This is the base of a small two-wheeled racing robot; 600 a year, used indoors. Datum: its top face under the axle's middle, x to the left, nose at -y. All sizes in mm.

- Motor brackets: M3 at x ±27.5 and ±35, y 0.
- Circuit board: M3 at x ±25, y -29.75 and -46.25.
- Barrier sensor, on either side: M3 at x ±13.5 and ±27.5, y -104.5.
- Line sensor below: M2 at x ±35, y -120. Its plugs, 28 x 2.5, pass up at x -3.3, y -121.
- Casters: 12.2 barrels at x ±47.7, y -123.5. They snap in from below; their barbs catch over the top face, 3.2 above their flanges.
- Clamps of other motors: 3 mm holes at x ±24, ±32, ±40, y ±8.5, ±8.5, ±9.
- Battery, 27 x 48: x -21, y -87.5; teams may strap it.

The tyres fill x 47.5 to 57.5 on both sides, to y ±20.5. Stay within 175 x 140. A hand presses 50 N at y -57.75. Keep it under 60 g.

Everything mounts on one plane, so a flat sheet does the job, and a laser cuts the outline and all holes at once. I use 3 mm cast acrylic, about 44 g; aluminium of that size would weigh about 100 g. Cast sheet can run some tenths over its nominal 3 mm, so measure it before cutting: above 3.2 mm the casters' barbs don't catch.

The hand's load gives about 1420 N mm where the first front window, the strap slots and a spare hole leave 65 mm of width. That is 15 MPa, against 65 at break. A sharp laser-cut corner would start a crack, so the arrow windows' corners have a radius of 0.8 mm.

Beside the tyres the plate narrows to x ±45, which leaves 2.5 mm of air. It widens again at the nose to carry the casters, and large radii lead into the 74 mm waist. Holes are 3.4 mm for M3, 2.4 for M2 and 12.4 for the casters. The plugs get a slot of 30 x 5.5 mm, and a slot of 33 x 3.4 mm on each side of the middle lets a strap pass up, over the battery and round the plate's edge. Four more M3 holes stay free.

CAD program (CadQuery, mm):

```python
"""Chassis plate. x and y are counted as in the brief; z = 0 is the underside, so the datum's top face lies at z = 3."""

import cadquery as cq

PLATE_T = 3
PLATE_CORNERS = [(19, 16.5, 4), (22, 21.5, 3), (45, 21.5, 9), (45, -22, 5), (59.5, -22, 9), (59.5, -40, 8), (37, -67.5, 50), (37, -99.5, 42),
                 (48, -115, 7), (60.5, -115, 5.5), (57, -129.5, 13), (44, -134, 30), (32, -134, 8), (27.5, -129.5, 4)]  # x, y, radius of the left half
M3_CLEAR, M2_CLEAR = 3.4, 2.4  # in laser-cut pieces
SPARE_D = 3
SPARE_MOTOR_HOLES = [(24, 8.5), (32, 8.5), (40, 9)]  # for the clamps of 12 mm motors, before and behind the axle
SPARE_BOARD_HOLES = [(32, -21), (32, -47), (-19.5, -16), (-18.5, -61.5)]  # left empty
STRAP_SLOT_X, STRAP_SLOT_Y, STRAP_SLOT_L, STRAP_SLOT_W = 12.5, -77.5, 33, 3.4
CHEVRONS = [(5, 20, 10, 5, 19.5), (-60, 11, 6, 4.5, 12)]  # first y, width, side, radius of the point, pitch
CHEVRON_COUNT, CHEVRON_CORNER = 3, 0.8  # a sharp laser-cut corner starts a crack in acrylic, so they are rounded
RIBBON_SLOT_Y, RIBBON_SLOT_L, RIBBON_SLOT_W, RIBBON_SLOT_R = -120.2, 30, 5.5, 1
BRACKET_SCREWS_X = (27.5, 35)
CASTER_X, CASTER_Y = 47.7, -123.5
CUP_D = 12.2
CUP_PLAY = 0.2
CUP_HOLE = CUP_D + CUP_PLAY
CARRIER_Y = -38
CARRIER_HOLES = [(x, y) for x in (-25, 25) for y in (-8.25, 8.25)]
PITCH = 2.54
BAR_Y = -120
BAR_SCREW_X = 35
BAR_HEADER_X = -3.3
STAND_X, STAND_Y, STAND_SCREW_X = 20.5, -104.5, 7


def row(count, pitch=PITCH):
    """Places of a row that is centred on 0."""
    return [(n - (count - 1) / 2) * pitch for n in range(count)]


def rounded_outline(corners):
    """A sketch through corners (x, y, radius)."""
    points = [(x, y) for x, y, r in corners]
    outline = cq.Sketch().polygon(points + points[:1])
    for x, y, r in corners:
        if r:
            outline = outline.vertices(cq.selectors.NearestToPointSelector((x, y, 0))).fillet(r).reset()
    return outline


def chevron_outline(width, side, radius):
    """A window that points forward at 45 degrees, from its two rear corners at y = 0.5, before they are rounded."""
    half, r = width / 2, CHEVRON_CORNER
    return rounded_outline([(-half, 0.5, r), (-half, -side, r), (0, -side - half, radius), (half, -side, r), (half, 0.5, r), (0, 0.5 - half, radius)])


plate = (
    cq.Workplane("XY")
    .placeSketch(rounded_outline(PLATE_CORNERS + [(-x, y, r) for x, y, r in reversed(PLATE_CORNERS)]))
    .extrude(PLATE_T)
    .faces(">Z")
    .workplane(origin=(0, 0, PLATE_T))
)

for first, width, side, radius, pitch in CHEVRONS:
    plate = (
        plate.pushPoints([(0, first - n * pitch) for n in range(CHEVRON_COUNT)])
        .placeSketch(chevron_outline(width, side, radius))
        .cutBlind(-PLATE_T)
    )

ribbon_slot = cq.Sketch().rect(RIBBON_SLOT_L, RIBBON_SLOT_W).vertices().fillet(RIBBON_SLOT_R).reset()
plate = (
    plate.pushPoints([(STRAP_SLOT_X, STRAP_SLOT_Y), (-STRAP_SLOT_X, STRAP_SLOT_Y)])
    .slot2D(STRAP_SLOT_L, STRAP_SLOT_W, 90)
    .cutBlind(-PLATE_T)
    .pushPoints([(BAR_HEADER_X, RIBBON_SLOT_Y)])
    .placeSketch(ribbon_slot)
    .cutBlind(-PLATE_T)
    .pushPoints([(x, CARRIER_Y + y) for x, y in CARRIER_HOLES] + SPARE_BOARD_HOLES)
    .hole(M3_CLEAR)
)

for s in (1, -1):
    plate = (
        plate.pushPoints([(s * x, 0) for x in BRACKET_SCREWS_X] + [(s * STAND_X + x, STAND_Y) for x in row(2, 2 * STAND_SCREW_X)])
        .hole(M3_CLEAR)
        .pushPoints([(s * x, way * y) for x, y in SPARE_MOTOR_HOLES for way in (1, -1)])
        .hole(SPARE_D)
        .pushPoints([(s * BAR_SCREW_X, BAR_Y)])
        .hole(M2_CLEAR)
        .pushPoints([(s * CASTER_X, CASTER_Y)])
        .hole(CUP_HOLE)
    )

result = plate
```
